Between the turning hub of a crawler's front wheel and the slide block beside it, this part holds the standing half of a floating face seal and takes the wheel's sideways push, up to 10 kN. From the block's face inward, it sits on a 35.06 mm shaft seat that ends at a shoulder with a 1.2 mm fillet at 13.7 mm, the bush's 56 mm flange, 41 mm open at its face, begins at 14 mm, the seal's faces meet at 16 mm, and the 96 mm hub begins at 17 mm. The seal half is 12 mm long, 58 mm inside and needs a straight 75 mm seat; mud surrounds it all, and 600 are needed a year.

Two rings on a common back do the two jobs. The inner one, 56 mm across, passes inside the seal with 1 mm to spare. It ends at 13.7 mm, which leaves 0.3 mm of end play to the bush's flange. Its face offers about 970 mm² to the flange, so a 10 kN push gives some 10 MPa.

The outer ring holds the seal: bored 75 mm, 85 mm outside, so 5 mm thick. Its lip ends at 15 mm, 2 mm short of the turning hub. A 2 mm chamfer at its mouth leads the rubber ring in without cutting it. The back is 4 mm thick, which puts the seal's floor exactly 12 mm from the plane where the faces meet.

I turn it from C45 bar and cut the ring-shaped seat, 9.5 mm wide, with a face-grooving tool in the same chucking as the bore, so that the two run true. The bore is a press fit, and its inner edge is chamfered 1.2 mm to clear the shaft's fillet.

CAD program (OpenSCAD, mm):

```openscad
// Idler collar.

$fn = 180;

BUSH_FLANGE_T = 3;
END_PLAY = 0.3;
COLLAR_BACK = 4;
SEAL_HALF = 12;
SEAL_GAP = 2;
SEAL_LEAD = 2;
SEAL_PLANE = COLLAR_BACK + SEAL_HALF;
HUB_FACE = SEAL_PLANE + SEAL_GAP / 2;

// Idler hub diameters
hub_collar_bore = 35;
hub_flange = 56;
hub_seal_seat = 75;
hub_collar = 85;
hub_chamfer = 1.2;

IDLER_COLLAR_L = HUB_FACE - BUSH_FLANGE_T - END_PLAY;
LEAD_IN = 1;

length = IDLER_COLLAR_L;

lip = SEAL_GAP / 2 - SEAL_PLANE;
bore = hub_collar_bore / 2;
nose = hub_flange / 2;
seat = hub_seal_seat / 2;
rim = hub_collar / 2;

outline = [
    [bore, 0],
    [rim - LEAD_IN, 0],
    [rim, -LEAD_IN],
    [rim, lip],
    [seat + SEAL_LEAD, lip],
    [seat, lip + SEAL_LEAD],
    [seat, -COLLAR_BACK],
    [nose, -COLLAR_BACK],
    [nose, -length + LEAD_IN],
    [nose - LEAD_IN, -length],
    [bore + hub_chamfer, -length],
    [bore, -length + hub_chamfer]
];

rotate_extrude()
    polygon(outline);
```
